This is the turning shell of a drone's outrunner motor: it carries the magnets round the stator and the propeller on top. Depths count down from the propeller's seat.

- Magnet ring: 102.94 mm outside, from 13 to 31 mm deep, bonded in.
- Shaft: 12.04 mm, pressed in. Its 16 mm head rests on the propeller's seat, and a spacer meets your part from below at 8.5 mm.
- Propeller: 40 mm seat, four M4 screws on a 30 mm circle. Beside the seat, two 13 mm flanges, centred 33.5 mm from the axis, hang down to 1.5 mm deep; keep clear of them.
- Winding: starts 11.5 mm deep, 93 mm across, and needs air drawn through it.
- Fixed rim: 108 mm across, 32.5 mm deep; keep clear of it.

Peak torque is 7.6 N m, thrust 216 N, speed up to 3,840 rpm. Dust and rain get in. The finished rotor will be balanced with putty, so leave a place for it. Yearly need: 720.

Magnets and shaft must run true to each other, so I turn the 103 mm magnet seat and the 12 mm bore in one chucking, from 6061-T6. The wall round the ring is only 1 mm, since the steel ring stiffens it. The shell is 105 mm outside and ends 1 mm above the fixed rim.

The floor lies 8.5 mm deep, where the spacer meets it, and clears the winding by 3 mm. The top is a cone from the rim up to a 40 mm boss, 1.5 mm high, and passes 1.1 mm below the propeller's two flanges. It puts the metal round the shaft and the four M4 threads, where torque and thrust pass: 7.6 N m over four screws at 15 mm is 127 N each.

Twelve vents, 3 mm high, open the wall just under the floor. Six cells, 2.5 mm deep, are milled into the floor; the ribs between them fan air out through the vents, and the cells hold the balancing putty.

Vents and cells are milled while the part still has its chucking stub. Then the cap is turned, and the bell is tumbled and anodised.

The model, in build123d:

```python
"""Rotor bell, propeller side up. The propeller's seat is at z = 74, so a depth d in the brief lies at z = 74 - d."""

import math
from build123d import *

def sin(degrees): return math.sin(math.radians(degrees))


def cos(degrees): return math.cos(math.radians(degrees))


LEAD_IN = 0.5
BEARING = (12, 28, 8)
BELL_D, BELL_Z0, BELL_RIM, CONE_Z, BELL_TOP, BOSS_D = 105, 42.5, 67.5, 72.5, 74, 40
ROTOR_D = 103
ROTOR_Z = 61
BELL_BORE = 100
BELL_FLOOR = 65.5
BELL_VENTS, BELL_VENT_H, BELL_VENT_R, BELL_VENT_W, BELL_VENT_SWEEP = 12, 3, 57, 20, 8
FAN_R, FAN_W, FAN_SWEEP, FAN_DEPTH, FAN_CELLS = 29, 14, 24, 2.5, 6
BELL_OUTSIDE = [(BELL_TOP, BOSS_D - 1), (BELL_TOP - LEAD_IN, BOSS_D), (CONE_Z, BOSS_D), (BELL_RIM, BELL_D - 1), (BELL_RIM - LEAD_IN, BELL_D), (BELL_Z0, BELL_D)]
BELL_INSIDE = [(BELL_Z0, ROTOR_D + 0.6), (BELL_Z0 + 0.3, ROTOR_D), (ROTOR_Z, ROTOR_D), (ROTOR_Z, BELL_BORE), (BELL_FLOOR, BELL_BORE), (BELL_FLOOR, BEARING[0]), (BELL_TOP - LEAD_IN, BEARING[0]), (BELL_TOP, BEARING[0] + 1)]
PROP_PCD = 30
PROP_SCREWS = [(PROP_PCD / 2 * cos(a), PROP_PCD / 2 * sin(a)) for a in range(45, 360, 90)]


def half_section(outside, inside=None, axis=Axis.Z):
    """The section to revolve, from rows of (place along the axis, diameter)."""
    rows = outside + (inside[::-1] if inside else [(outside[-1][0], 0), (outside[0][0], 0)])
    with BuildSketch(Plane.XZ) as section:
        Polygon(*[(d / 2, at) if axis == Axis.Z else (at, d / 2) for at, d in rows], align=None)
    return section.sketch


def kidney(r, sweep, width):
    with BuildSketch() as slot:
        SlotArc(Edge.make_circle(r, start_angle=-sweep / 2, end_angle=sweep / 2), width)
    return slot.sketch


vent, cell = kidney(BELL_VENT_R, BELL_VENT_SWEEP, BELL_VENT_W), kidney(FAN_R, FAN_SWEEP, FAN_W)
with BuildPart() as bell:
    revolve(half_section(BELL_OUTSIDE, BELL_INSIDE[::-1]), Axis.Z)
    with BuildSketch(Plane.XY.offset(BELL_FLOOR)):  # cooling air leaves under the cap's rim
        with PolarLocations(0, BELL_VENTS):
            add(vent)
    extrude(amount=-BELL_VENT_H, mode=Mode.SUBTRACT)
    with BuildSketch(Plane.XY.offset(BELL_FLOOR)):  # the ribs between these cells fan it
        with PolarLocations(0, FAN_CELLS):
            add(cell)
    extrude(amount=FAN_DEPTH, mode=Mode.SUBTRACT)
    with Locations(*[(x, y, BELL_TOP) for x, y in PROP_SCREWS]):
        Hole(4 / 2)

result = bell.part
```
